Background: two camera pods sit left and right of a robot's head; they pan with it, but tilt while it stays level. Sun on their roofs and outer sides warms the cameras, so each pod needs a shade. One design should serve both pods.

From the pod's centre, x away from the head, y along the view, z up:
- Pod body 90 mm wide (x), 128 long (y), 88 high; its rear cap ends 70 mm behind the centre.
- Two M3 threads in the roof at x = 0, y = 8 and -8, with 3 mm spacers on them.
- The head's flank is at x = -49 and does not tilt with the pod.
- Air must pass between shade and pod.
- Wind, rain, and hands brushing past; no sharp corners.
- 200 a year.

A bent sheet does the whole job. I laser-cut 2 mm 5052, bend it once and powder-coat it white, which throws back most of the heat.

The roof lies on the 3 mm spacers and runs from x = -43, which is 6 mm clear of the head's flank, to the outer side. There it turns down with a wide inner radius of 10 mm and ends at z = 20, shading the upper part of the side. The side stands 5 mm off the pod, so air rises through the gap.

At 144 mm long the shade overhangs the front by 8 mm and just covers the rear cap. Length and holes are the same to both sides of the middle, so the piece turned end for end fits the other pod. The free corners have 5 mm radii for the sake of hands.

The part in FreeCAD (millimetres):

```python
"""Sun shield."""

import math

import FreeCAD as App
import Part
from FreeCAD import Vector

POD = (90, 128, 88)
SHIELD, SHIELD_SHEET, SHIELD_GAP, SHIELD_R, SHIELD_SCREW, SHIELD_CORNER = (-43, 52, 20, 144), 2, 3, 10, 8, 5
CLEAR = {2: 2.4, 2.5: 2.9, 3: 3.4, 4: 4.5, 5: 5.5, 6: 6.6, 8: 9}
SIDES = (1, -1)

SHIELD_SEATS = [Vector(0, s * SHIELD_SCREW, POD[2] / 2 + SHIELD_GAP + SHIELD_SHEET) for s in SIDES]


def drilled(shape, places, d, depth):
    return shape.cut([Part.makeCylinder(d / 2, depth, place, Vector(0, 0, -1)) for place in places])


def cleared(shape, places, thread, depth):
    return drilled(shape, [place + Vector(0, 0, 0.5) for place in places], CLEAR[thread], depth + 1)


def folded(points, thick, radius, start, end):
    """A bent strip: its middle line runs through the points."""
    (left, top), (side, _), (_, bottom) = points
    cx = side - radius - thick / 2
    cz = top - radius - thick / 2
    inner, outer = radius, radius + thick

    def at(x, z):
        return Vector(x, start, z)

    def bend(r):
        k = r * math.sqrt(0.5)
        return Part.Arc(at(cx, cz + r), at(cx + k, cz + k), at(cx + r, cz)).toShape()

    section = Part.Wire([
        Part.makeLine(at(left, cz + outer), at(cx, cz + outer)),
        bend(outer),
        Part.makeLine(at(cx + outer, cz), at(cx + outer, bottom)),
        Part.makeLine(at(cx + outer, bottom), at(cx + inner, bottom)),
        Part.makeLine(at(cx + inner, bottom), at(cx + inner, cz)),
        bend(inner),
        Part.makeLine(at(cx, cz + inner), at(left, cz + inner)),
        Part.makeLine(at(left, cz + inner), at(left, cz + outer)),
    ])
    return Part.Face(section).extrude(Vector(0, end - start, 0))


SHIELD_TOP = POD[2] / 2 + SHIELD_GAP + SHIELD_SHEET / 2
SHIELD_LINE = [(SHIELD[0], SHIELD_TOP), (SHIELD[1] - SHIELD_SHEET / 2, SHIELD_TOP), (SHIELD[1] - SHIELD_SHEET / 2, SHIELD[2])]


def make_sun_shield():
    shield = folded(SHIELD_LINE, SHIELD_SHEET, SHIELD_R, -SHIELD[3] / 2, SHIELD[3] / 2)
    # the four free corners: the only edges as short as the sheet is thick
    corners = [e for e in shield.Edges if abs(e.Length - SHIELD_SHEET) < 1e-4]
    shield = shield.makeFillet(SHIELD_CORNER, corners)
    return cleared(shield, SHIELD_SEATS, 3, SHIELD_SHEET)


result = make_sun_shield()
Part.show(result)
```
